- Fixes a wire bottle holder to the leg of an exercise bike.
- Leg: a square tube 38 mm wide with corners rounded by 3 mm, so its face is flat over the middle 32 mm, with two M5 threaded inserts 64 mm apart along it. Their heads are 10 mm across and stand 1 mm proud.
- Holder: two parallel uprights of 5 mm steel wire, centred 9.5 mm either side of the screws' line, welded to this part's outer face.
- The M5 screws have heads 9.5 mm across and must go in after welding.
- Carries a full 0.6 litre bottle, about 0.7 kg, pulled out and pushed back by hand during a ride.
- Splashes and sweat.
- 4,000 a year.

The load is small, so the neighbours settle the shape. The wires' outer edges are 24 mm apart, and a plate 26 mm wide supports both with 1 mm to spare on each side, while staying within the 38 mm leg. Between the wires there is 14 mm, so the 9.5 mm screw heads and a driver pass after welding.

The plate is 84 mm long: 64 mm between the screws and 10 mm beyond each. The wires can be welded along all of that length. The two holes are 5.5 mm, which gives the M5 screws some play. The corners are rounded by 6 mm, since hands pass them.

It is 2.5 mm mild steel, which welds to the wire and lies flat on the two insert heads. It needs no bends, so it is laser cut, tumbled to take off the sharp edges, and powder coated with the wire.

The model, in CadQuery:

```python
"""Cage plate."""

import cadquery as cq

CAGE_SCREWS, CAGE_PLATE_T = (490, 554), 2.5  # 64 mm bottle cage standard

span = CAGE_SCREWS[1] - CAGE_SCREWS[0]

result = (
    cq.Workplane("XY")
    .box(26, span + 20, CAGE_PLATE_T, centered=(True, True, False))
    .edges("|Z")
    .fillet(6)
    .faces(">Z")
    .workplane(origin=(0, 0, CAGE_PLATE_T))
    .pushPoints([(0, -span / 2), (0, span / 2)])
    .hole(5.5)
)
```
